A soldering machine stands on a welded steel base with two long sills, front and rear. This member ties them together. Five are used in each machine, 600 a year, and all five should be alike.

- The long sills are 40 mm wide and 80 mm high. Their facing sides are 1120 mm apart.
- Top and bottom must be level with the long sills, because posts and a floor sheet sit on top.
- Posts and stand legs are 40 mm square tube; one rear post is 60 mm square.
- Worst load, measured from the front sill's inner face: a leg of the solder pot's stand presses with 1 kN at 280 mm, and another with 2 kN at 1065 mm.
- The pot's height is set to the millimetre, so sag under the legs should stay below 0.5 mm.
- Indoors, painted with the frame.

The job is a short beam between two sills, so I use rectangular hollow section 80 × 40 × 2.5 mm in S235, standing on edge. It matches the sills' height and gives the 40 mm legs a seat of their own width.

With both leg loads on, the front reaction is 848 N, and the moment at the front leg is 848 × 0.28 = 237 N m. The section modulus, with the rounded corners, is about 11,300 mm³, so the stress is about 21 MPa. The sag there is about 0.2 mm, within the 0.5 allowed. Strength is not the issue; the height comes from the neighbours, and the 2.5 mm wall is easy to weld.

Each piece is sawn square to 1120 mm and has no holes. It butts against both sills and is welded there, so one saw stop serves all five places.

The part in OpenSCAD (millimetres):

```openscad
// Cross sill.

$fn = 96;

DEPTH = 1200;
UNDERSIDE = 120;
PLINTH = 200;
TUBE = 40;
SILL_H = PLINTH - UNDERSIDE;
SILL_WALL = 2.5;
eps = 0.01;

module centred(w, h, radius) {
    offset(r = radius)
        square([w - 2 * radius, h - 2 * radius], center = true);
}

// Hollow section from the origin along x: w wide in y, h high in z.
module box_tube(w, h, wall, length) {
    rotate([90, 0, 90])
        difference() {
            linear_extrude(length)
                centred(w, h, 2 * wall);
            translate([0, 0, -eps])
                linear_extrude(length + 2 * eps)
                    centred(w - 2 * wall, h - 2 * wall, wall);
        }
}

box_tube(TUBE, SILL_H, SILL_WALL, DEPTH - 2 * TUBE);
```
